This piece closes the underside of a small servo's case and takes heat from its driver board. 600 a year.

Datum: middle of the underside, z up, x along the case.

- The body above is 64 × 33 mm with R2.8 corners; the joint is at z = 12.7.
- The body's lip reaches 1.5 mm down into this piece. It is 60.8 × 29.8 mm, its corners cut by 8.5 mm at 45° and rounded R4.1.
- The body has M2.5 threads, 8 mm deep, on 57.2 × 26.2 mm. M2.5 × 16 cap screws come from below and may not stand proud.
- The board's underside is at z = 4.4; its screw heads reach down to z = 2.4.
- Two rows of transistors, at x = 5 and 14.2, centred on y = -2, are 0.9 and 1.05 mm thick. Each row gets a soft thermal pad, 5 × 14 × 2 mm, to be squeezed 10 to 25 %.
- A grommet with an 8 mm groove for a 1.5 mm wall sits at x = 13 in the +y wall, centred on the joint.
- Outdoor use, -40 to 85 °C.

The base must carry heat, stay light and fit a lip closely. I mill it from 6061-T6 bar, then tumble and anodise it; 600 a year doesn't repay a die.

The inside is 61 × 30 mm, 0.1 mm clear of the lip all round, which leaves the 1.5 mm wall that the grommet needs. Its cut corners leave metal for the screws. Counterbores 3.5 mm deep sink the 2.5 mm heads and leave 6.8 mm of screw in the body.

The floor is 2 mm thick, 0.4 mm under the board's screw heads. Seats 0.2 mm deep locate the pads. The gaps to the transistors are then 1.7 and 1.55 mm, so the pads are squeezed 15 and 22 %.

Fifteen grooves across the underside, 2 mm wide and 0.7 mm deep, add about a third to its area. Under the pads 1.1 mm of floor remains. Half an 8 mm hole in the rim takes the grommet, and a chamfer leads the lip in.

The part in CadQuery (millimetres):

```python
"""Base. Origin: the middle of the underside."""

import cadquery as cq

CASE_L, CASE_W, CORNER_R = 64, 33, 2.8
BASE_H = 12.7
SEAM = 0.25  # chamfer on each edge of a case joint
WALL = 1.5
CORNER_CUT, INSIDE_R = 8.6, 4.2  # the inside's corners go round the case screws
LEAD_X = 13
FINS, FIN_PITCH, FIN_GROOVE_W, FIN_GROOVE_DEPTH = 15, 4, 2, 0.7
FLOOR_T, PAD_SEAT_DEPTH, PAD_PLAY = 2, 0.2, 0.1
BASE_SCREW_PITCH, BASE_CBORE_DEPTH = (57.2, 26.2), 3.5
SCREWS = {2: (0.4, 3.8, 1.5, 2.2, 4.1), 2.5: (0.45, 4.5, 2, 2.7, 4.8), 3: (0.5, 5.5, 2.5, 3.2, 6)}
BASE_SCREW = (2.5, 16)
BRIDGE_Y, LOW_SIDE_X, HIGH_SIDE_X = -2, 5, 14.2  # the three half bridges, under the board
PAD, PAD_R = (5, 14, 2), 1.5  # thermal pad before it is squeezed
GROMMET_HOLE = 8


def corners(pitch):
    return [(i * pitch[0] / 2, j * pitch[1] / 2) for i in (-1, 1) for j in (-1, 1)]


BASE_SCREWS = corners(BASE_SCREW_PITCH)


def clearance(screw):
    return SCREWS[screw[0]][3]


def counterbore(screw):
    return SCREWS[screw[0]][4]


def inside():
    """The case's inside, with its corners cut round the screws."""
    return (
        cq.Workplane("XY", origin=(0, 0, FLOOR_T))
        .rect(CASE_L - 2 * WALL, CASE_W - 2 * WALL)
        .extrude(BASE_H - FLOOR_T)
        .edges("|Z")
        .chamfer(CORNER_CUT)
        .edges("|Z")
        .fillet(INSIDE_R)
    )


def pad_seats():
    return (
        cq.Workplane("XY", origin=(0, 0, FLOOR_T))
        .pushPoints([(LOW_SIDE_X, BRIDGE_Y), (HIGH_SIDE_X, BRIDGE_Y)])
        .rect(PAD[0] + 2 * PAD_PLAY, PAD[1] + 2 * PAD_PLAY)
        .extrude(-PAD_SEAT_DEPTH)
        .edges("|Z")
        .fillet(PAD_R + PAD_PLAY)
    )


grommet_hole = (
    cq.Workplane("XZ", origin=(LEAD_X, CASE_W / 2, BASE_H))
    .circle(GROMMET_HOLE / 2)
    .extrude(2 * WALL, both=True)
)

base = (
    cq.Workplane("XY")
    .rect(CASE_L, CASE_W)
    .extrude(BASE_H)
    .edges("|Z")
    .fillet(CORNER_R)
    .cut(inside())
    .faces(">Z")
    .edges()
    .chamfer(SEAM)  # the inner one leads the body's lip in
    .cut(pad_seats())
)
fin_grooves = (
    cq.Workplane("XY")
    .rarray(FIN_PITCH, 1, FINS, 1)
    .rect(FIN_GROOVE_W, CASE_W)
    .extrude(FIN_GROOVE_DEPTH)
)
screw_holes = (
    cq.Workplane("XY")
    .pushPoints(BASE_SCREWS)
    .circle(clearance(BASE_SCREW) / 2)
    .extrude(BASE_H)
)
counterbores = (
    cq.Workplane("XY")
    .pushPoints(BASE_SCREWS)
    .circle(counterbore(BASE_SCREW) / 2)
    .extrude(BASE_CBORE_DEPTH)
)

result = base.cut(fin_grooves).cut(screw_holes).cut(counterbores).cut(grommet_hole)
```
